A hobby-size servo tips the tray of a sorting robot, and this part holds it over a flat chassis 34 mm below the servo's output axis. The case is 40 x 20 mm with its middle 10 mm to the left of the axis, and its ears bear on a plane with four M3 on 48 x 10 mm; the chassis has M3 threads 45.5 mm left and 20.5 mm right of the axis, both 10 mm behind that plane. A crank of 31.5 mm overall reach swings through straight down, 12.5 to 16.5 mm behind the plane, and a rod 20.5 mm behind the plane loads it with up to 160 N square to the axis and 1.1 N m, and 1,000 brackets are needed a year.

The ears' plane is square to the chassis, so an upright sheet with its feet bent back in one stroke is enough. It is 2 mm S355, laser-cut and zinc plated.

- **Window:** 40.6 x 20.6, so the case drops through and only the ears locate on the screws.
- **Feet:** set 66 apart at their screws. The worst 160 N at the axis pulls up and to the left, square to the line from the left screw, which is 56.8 long (45.5 across, 34 up). It puts 160 x 56.8 / 66 = 138 N on the right screw, and the torque adds up to 1.1 / 0.066 = 17 N. The rod also pulls 10.5 behind the screws, and so pries the feet up about their bends, which end 6 in front of the screws. That adds at most 160 x 10.5 / 6 = 280 N, so an M3 takes up to 435 N.
- **Cutaway:** the crank's tip comes within 0.5 of a 2 mm foot, so the right foot is cut back below it.
- **Between the feet:** a portal 40 wide and 15 high is left open.

The model, in build123d:

```python
"""Servo bracket, drawn where it stands in the robot, whose nose is toward -y.

The chassis' top is at z = 16, the ears' plane at y = -54, and the servo's output axis at x = 20, z = 50.
"""

from functools import cache
from build123d import *

BODY_R = 120.5
M3_CLEAR = 3.4
CHASSIS_Z = 14
SHEET = 2
BEND_R = 2
TURN = BEND_R + SHEET  # a bend's outer radius
CHASSIS_TOP = CHASSIS_Z + SHEET
SERVO_AT = (20, 50)
SERVO_CASE = (40, 20, 38)
SERVO_EAR_Y = -54
SERVO_X = SERVO_AT[0] - 10
SERVO_HOLES = (48, 10)
BRACKET_XS, BRACKET_TOP, BRACKET_PORTAL, BRACKET_FOOT_Y, BRACKET_SCREWS = (-31, 46), 65, (20, 31), -39.5, [(-25.5, -44), (40.5, -44)]


def at_y(y):
    """A plane across the robot, with x to the right and z up; it faces the nose."""
    return Plane.XZ.offset(-y)


def outline(points):
    """A closed outline through (x, y) or (x, y, corner radius)."""
    with BuildSketch() as sketch:
        with BuildLine():
            Polyline([p[:2] for p in points], close=True)
        make_face()
        for x, y, r in (p for p in points if len(p) == 3 and p[2]):
            fillet(sketch.vertices().sort_by_distance((x, y, 0))[0], r)
    face = sketch.face()
    return face if face.normal_at().Z > 0 else -face


def mirrored(half):
    """The whole of an outline whose right half is given."""
    return [*half, *((-p[0], *p[1:]) for p in reversed(half))]


def prism(points, plane, length, both=False, taper=0):
    with BuildPart() as body:
        with BuildSketch(plane):
            add(outline(points))
        extrude(amount=length, both=both, taper=taper)
    return body.part


def bend(corner, far, end):
    """The section of a sheet that runs along the second axis to its outer corner, and is bent there to run along the first."""
    (u, v), du, dv = corner, SHEET if far > corner[0] else -SHEET, SHEET if end > corner[1] else -SHEET
    return [(u, v, TURN), (far, v), (far, v + dv), (u + du, v + dv, BEND_R), (u + du, end), (u, end)]


def holes(plane, places, d, reach):
    """Round holes through whatever lies within reach of the plane."""
    with BuildPart() as pins:
        with BuildSketch(plane):
            with Locations(places):
                Circle(d / 2)
        extrude(amount=reach, both=True)
    return pins.part


SERVO_SCREWS = [(SERVO_X + u * SERVO_HOLES[0] / 2, SERVO_AT[1] + v * SERVO_HOLES[1] / 2) for u in (-1, 1) for v in (-1, 1)]


@cache
def make_servo_bracket():
    """It stands on two feet. Its window and holes suit a standard servo: case 40 x 20, holes 48 x 10."""
    (left, right), (half, high) = BRACKET_XS, BRACKET_PORTAL
    portal = mirrored([(-half, CHASSIS_TOP), (-half, high, 5)])
    with BuildPart() as bracket:
        add(prism(bend((SERVO_EAR_Y, CHASSIS_TOP), BRACKET_FOOT_Y, BRACKET_TOP + 1), Plane.YZ, BODY_R, both=True))
        add(prism([(left, CHASSIS_TOP), *portal, (right, CHASSIS_TOP), (right, BRACKET_TOP, 4), (left + 10, BRACKET_TOP, 4), (left, SERVO_AT[1] - 10, 20)], Plane.XZ, BODY_R, both=True), mode=Mode.INTERSECT)
        # the wider foot is cut away under the crank
        add(prism([(0, BRACKET_FOOT_Y - 6), (half + 6, BRACKET_FOOT_Y - 6), (half + 12, BRACKET_FOOT_Y), (0, BRACKET_FOOT_Y)], Plane.XY, high), mode=Mode.SUBTRACT)
        with BuildSketch(at_y(SERVO_EAR_Y)):
            with Locations((SERVO_X, SERVO_AT[1])):
                RectangleRounded(SERVO_CASE[0] + 0.6, SERVO_CASE[1] + 0.6, 1)
            with Locations(SERVO_SCREWS):
                Circle(M3_CLEAR / 2)
        extrude(amount=3, both=True, mode=Mode.SUBTRACT)
        add(holes(Plane.XY.offset(CHASSIS_TOP), BRACKET_SCREWS, M3_CLEAR, 3), mode=Mode.SUBTRACT)
    return bracket.part


result = make_servo_bracket()
```
